Two screws in the underside of a moulded breaker base are live at 120 V to earth, and the base sits on an earthed steel pan. They need covering.

- The screws are 13 mm apart, sunk in round wells 8.8 mm across.
- Their heads end 5.9 mm above the pan.
- From live metal to the pan there must be at least 12.7 mm over any surface, even if the cover does not lie tight.
- The underside round the wells is flat moulded thermoset and can be recessed by up to 1.5 mm. Nothing may stand below it.
- Never removed in service; dry, indoor.
- 12,000 a year.

A flat insulating patch over both wells is enough. I cut it from 1 mm vulcanised fibre with adhesive on one side; it lies in a recess of 1.1 mm and so stays just clear of the pan.

Its size follows from the path over the surface. If the adhesive lifts, the path runs down the well's wall to the sheet, outward over the sheet, and over its edge. The wall gives 5.9 − 1.1 = 4.8 mm and the edge 1, so the overlap has to supply at least 6.9. At 38 x 25 mm the sheet laps both wells by 8.1 at the ends and at the sides, and the path comes to 13.9.

The corners have 3 mm radii, so they do not lift easily. A steel-rule die cuts the outline in one stroke, which costs little to make for a shape this simple.

The model, in CadQuery:

```python
"""Back sheet."""

import cadquery as cq

BACK_SHEET = (38, 25)
FRAME_SCREWS = [(-9, 0), (4, 0)]
CHEEK_T = 1

x = sum(x for x, _ in FRAME_SCREWS) / 2

result = (
    cq.Workplane("XY")
    .center(x, 0)
    .rect(*BACK_SHEET)
    .extrude(CHEEK_T)
    .edges("|Z")
    .fillet(3)
)
```
